This drum is the fixed foot of a desk robot arm, used indoors, 100 a year: it stands on a plate, houses the leads and carries the deck in which the arm turns, which tips it with up to 25 Nm. From the turning axis at the plate's top, four M6 bolts sit at (±60, ±30); the deck, 159.8 mm across with a 14 mm rim, ends flush at z = 69 and takes eight radial M4 screws at z = 62, every 45° from 22.5°; three M20 panel sockets sit at 40°, 65° and 90°, z = 30; and plugs of 12 x 6 mm pass at 140° and 180°, near the floor. From below, a hatch on M3 screws at (±35, -65) and (±35, 61) lifts in a 76 x 40 mm board centred on (0, -38) and a connector row 57 mm wide at y = 20 to 37. The base's home switch, under the deck at (0, 62), is reached from there too.

The deck sets the bore at 160 mm, and a 5 mm wall makes the drum 170 mm across. It is printed in PETG, upright on its floor, which gives a round bore and all the side openings without tooling.

The deck's rim rests on a ledge 3 mm wide at z = 55. The ledge's underside slopes down to the wall, so it prints without support. The eight screws hold the deck against turning and tipping; tipping puts 2 x 25 / (8 x 0.08) = 78 N on the worst one. Their heads sit in pockets that leave 3 mm of wall.

A panel socket needs flat faces on a round wall, so each gets a flat seat outside and a 29 mm pad inside, 5 mm apart. The two lead ports are 16 mm wide and 10 mm high to pass the plugs.

Two openings in the 5 mm floor, 79 x 43 mm and 60 x 72 mm, let the board and connectors through. The larger also gives access to the socket nuts.

The model, in OpenSCAD:

```openscad
// Base drum.

$fn = 96;
eps = 0.01;

CLEARANCE_4 = 4.5;
CLEARANCE_6 = 6.6;
LEAD_IN = 0.5;
PORT_D = 10;  // passes a lead's plug of 12 x 6 or 7 x 9
PORT_LENGTH = 16;
WELL_WIDTH = 84;
WELL_FRONT = -72;
WELL_BACK = 68;
HATCH_INSET = 7;
HATCH_INSERT_D = 4;
DRUM_R = 85;
DRUM_HEIGHT = 69;
DRUM_WALL = 5;
DECK_RIM = 14;
SOCKET_Z = 30;
SOCKET_ANGLES = [90, 65, 40];
SOCKET_SEAT = 83.5;
SOCKET_BACK = 78.5;
BOARD_CORNER = 2;
HOME_BOARD_SIZE = [76, 40];
HOME_BOARD_AT = [0, -38];

DECK_ANGLES = [for (k = [0:7]) 22.5 + 45 * k];
DECK_GRIP = 3.2;
DECK_HEAD_D = 1.9 * 4;

inner = DRUM_R - DRUM_WALL;
ledge = DRUM_HEIGHT - DECK_RIM;

function both(size) = [-size, size];
function grid(xs, ys) = [for (x = xs, y = ys) [x, y]];

DRUM_SPOTS = grid(both(60), both(30));
HATCH_SPOTS = grid(both(WELL_WIDTH / 2 - HATCH_INSET),
                   [WELL_FRONT + HATCH_INSET, WELL_BACK - HATCH_INSET]);

// Children with their z pointing outwards, at each angle.
module radial(r, z, angles) {
    for (a = angles)
        rotate([0, 0, a]) translate([r, 0, z]) rotate([0, 90, 0]) children();
}

module bore(d, z0, z1) {
    translate([0, 0, z0]) cylinder(d = d, h = z1 - z0);
}

module floor_holes(d, spots) {
    for (p = spots) translate(p) bore(d, -eps, DRUM_WALL + eps);
}

module floor_opening(size, radius, at) {
    translate([at[0], at[1], -eps])
        linear_extrude(DRUM_WALL + 2 * eps)
            offset(r = radius) offset(delta = -radius) square(size, center = true);
}

module port() {
    translate([0, 0, -10])
        linear_extrude(11)
            hull()
                for (y = both((PORT_LENGTH - PORT_D) / 2))
                    translate([0, y]) circle(d = PORT_D);
}

module shell() {
    rotate_extrude($fn = 360)
        polygon([
            [0, 0], [DRUM_R - LEAD_IN, 0], [DRUM_R, LEAD_IN],
            [DRUM_R, DRUM_HEIGHT - 1], [DRUM_R - 1, DRUM_HEIGHT],
            [inner + LEAD_IN, DRUM_HEIGHT], [inner, DRUM_HEIGHT - LEAD_IN],
            [inner, ledge], [inner - 3, ledge], [inner - 3, ledge - 2],
            [inner, ledge - 6], [inner, DRUM_WALL], [0, DRUM_WALL]
        ]);
}

difference() {
    union() {
        shell();
        // flat pads for the three GX20 sockets
        radial(SOCKET_SEAT, SOCKET_Z, SOCKET_ANGLES)
            bore(29, SOCKET_BACK - SOCKET_SEAT, -1.5);
    }

    floor_opening(HOME_BOARD_SIZE + [3, 3], BOARD_CORNER, HOME_BOARD_AT);
    floor_opening([60, 72], 12, [0, 29]);  // reaches the base's switch and the sockets' nuts

    // Holes for the hatch's heat-set inserts
    floor_holes(HATCH_INSERT_D, HATCH_SPOTS);
    floor_holes(CLEARANCE_6, DRUM_SPOTS);

    // Clearance holes, with room for the heads above them.
    radial(DRUM_R - 2, DRUM_HEIGHT - DECK_RIM / 2, DECK_ANGLES) {
        bore(CLEARANCE_4, -DECK_GRIP - 0.5, 0.5);
        bore(DECK_HEAD_D + 0.8, 0, 3);
    }

    radial(SOCKET_SEAT, SOCKET_Z, SOCKET_ANGLES) {
        bore(25, 0, 3);
        bore(20.3, -10, eps);
    }

    // base motor lead, tool leads
    radial(DRUM_R, 11, [180]) port();
    radial(DRUM_R, 14, [140]) port();
}
```
